Needed, 1,000 a year: the fixed magnet of a spring-applied brake in a robot joint. Its coil pulls an armature 0.2 mm against six springs, 89 N in all when pulled in.

The part sits in a 58 mm seat, 1 mm deep, and is held by M2 screws from the rear on a 53 mm circle at 0, 120 and 230 degrees. The armature is notched 4.4 mm wide for their heads. In front, the part must hold a bearing's outer ring, 37 mm outside, and leave the inner ring free. A hub 30 mm across turns inside.

It carries:
- a coil 38.2 x 47.8 mm, 3.9 mm high, with two 1 mm leads leaving at 290 degrees
- six springs, 3.2 mm outside and 4.7 mm long with the brake on
- three posts on the 53 mm circle at 60, 180 and 300 degrees, with 3.46 mm spigots 1.3 mm long, each clamped by an M2 screw

Depth available is 6 mm.

The flux has to go round the coil through iron, so the body is a pot of soft free-cutting steel: a ring 32 x 57.94 mm and 5.8 mm high, with a coil groove 4.2 mm deep.

The 1.6 mm web behind the coil is the narrow place. With pole faces of about 300 and 620 mm², pulling 89 N takes about 0.21 mWb. The web's section at the inner pole is π × 38 × 1.6 = 191 mm², so it runs at 1.1 T, well below saturation.

The wide outer pole has room for everything else on one 53 mm circle: six spring pockets 4.5 mm deep, three stepped seats that locate the posts over M2 threads, and three flats sunk 1 mm for the mounting screws. A 3 mm slot lets the leads out.

The plain front face holds the bearing's outer ring. The ring is turned, then grooved, pocketed and tapped in one set-up on the mill, and zinc-plated.

The part in FreeCAD (millimetres):

```python
"""Brake body. The magnet's pot; its poles face the rear. The brake is built on it as a unit, its disc centred by a mandrel, and tested to slip at 1.05 to 1.25 N m."""

import FreeCAD as App
import Part
from FreeCAD import Vector

CLEAR = {2: 2.2, 2.5: 2.7, 3: 3.4}  # ISO 273
EDGE = 0.3
PILOT_PLAY = 0.06
BRAKE_D = 58
BRAKE_BORE = 32
BRAKE_H = 5.8
COIL_BORE = 38
COIL_D = 48
COIL_DEPTH = 4.2
BRAKE_PCD, SPACER_ANGLES, BRAKE_SPRINGS = 53, (60, 180, 300), 6
BRAKE_SCREW_ANGLES, BRAKE_SCREW_ROOM, BRAKE_SCREW_SINK = (0, 120, 230), 4.4, 1  # uneven, so that the body goes into its seat one way only, with the leads at 290 degrees
BRAKE_SPRING_ANGLES = [(k + 0.5) * 360 / BRAKE_SPRINGS for k in range(BRAKE_SPRINGS)]
SPRING_POCKET_D = 3.5
SPRING_POCKET_H = 4.5
COIL_EXIT_ANGLE, COIL_EXIT_W, COIL_EXIT_H = 290, 3, 3
SPACER_SEAT_D = 3.5
SPACER_SEAT_H = 1.5


def circle_of(diameter, angles):
    """Places on a bolt circle, each with its x outward."""
    out = App.Placement(Vector(diameter / 2, 0, 0), App.Rotation())
    return [App.Placement(Vector(0, 0, 0), App.Rotation(Vector(0, 0, 1), a)) * out for a in angles]


def corners(rows):
    """The points of a closed half section given as rows (diameter, z) or (diameter, z, chamfer)."""
    points = [Vector(row[0] / 2, 0, row[1]) for row in rows]
    result = []
    for k, (row, point) in enumerate(zip(rows, points)):
        neighbours = (points[k - 1], points[(k + 1) % len(points)])
        result += [point + (n - point).normalize() * row[2] for n in neighbours] if len(row) > 2 else [point]
    return result


def section(rows):
    points = corners(rows)
    return Part.Face(Part.makePolygon(points + points[:1]))


def ring_rows(bore, outside, height, z=0):
    return [(bore, z), (outside, z), (outside, z + height), (bore, z + height)]


def centred_box(length, width, height):
    return Part.makeBox(length, width, height, Vector(-length / 2, -width / 2, -height / 2))


def placed(shape, places):
    return [shape.transformed(place.toMatrix()) for place in places]


BRAKE_ROWS = [(BRAKE_BORE, 0, EDGE), (BRAKE_D - PILOT_PLAY, 0, 0.2), (BRAKE_D - PILOT_PLAY, BRAKE_H, EDGE), (BRAKE_BORE, BRAKE_H, EDGE)]

body = section(BRAKE_ROWS).revolve(Vector(0, 0, 0), Vector(0, 0, 1), 360)
coil = section(ring_rows(COIL_BORE, COIL_D, COIL_DEPTH)).revolve(Vector(0, 0, 0), Vector(0, 0, 1), 360)
body = body.cut(coil)

coil_exit = centred_box(BRAKE_D - COIL_D - 2, COIL_EXIT_W, 2 * COIL_EXIT_H)
body = body.cut(placed(coil_exit, circle_of(BRAKE_PCD, [COIL_EXIT_ANGLE])))

spring_pocket = Part.makeCylinder(SPRING_POCKET_D / 2, SPRING_POCKET_H)
body = body.cut(placed(spring_pocket, circle_of(BRAKE_PCD, BRAKE_SPRING_ANGLES)))

spacer_places = circle_of(BRAKE_PCD, SPACER_ANGLES)
body = body.cut(placed(Part.makeCylinder(SPACER_SEAT_D / 2, SPACER_SEAT_H), spacer_places))
body = body.cut(placed(Part.makeCylinder(2 / 2, 3 * BRAKE_H, Vector(0, 0, -BRAKE_H)), spacer_places))

screw_places = circle_of(BRAKE_PCD, BRAKE_SCREW_ANGLES)
screw_room = centred_box(BRAKE_D - COIL_D - 2, BRAKE_SCREW_ROOM, 2 * BRAKE_SCREW_SINK)
body = body.cut(placed(screw_room, screw_places))
body = body.cut(placed(Part.makeCylinder(CLEAR[2] / 2, 3 * BRAKE_H, Vector(0, 0, -BRAKE_H)), screw_places))

result = body.removeSplitter()
Part.show(result)
```
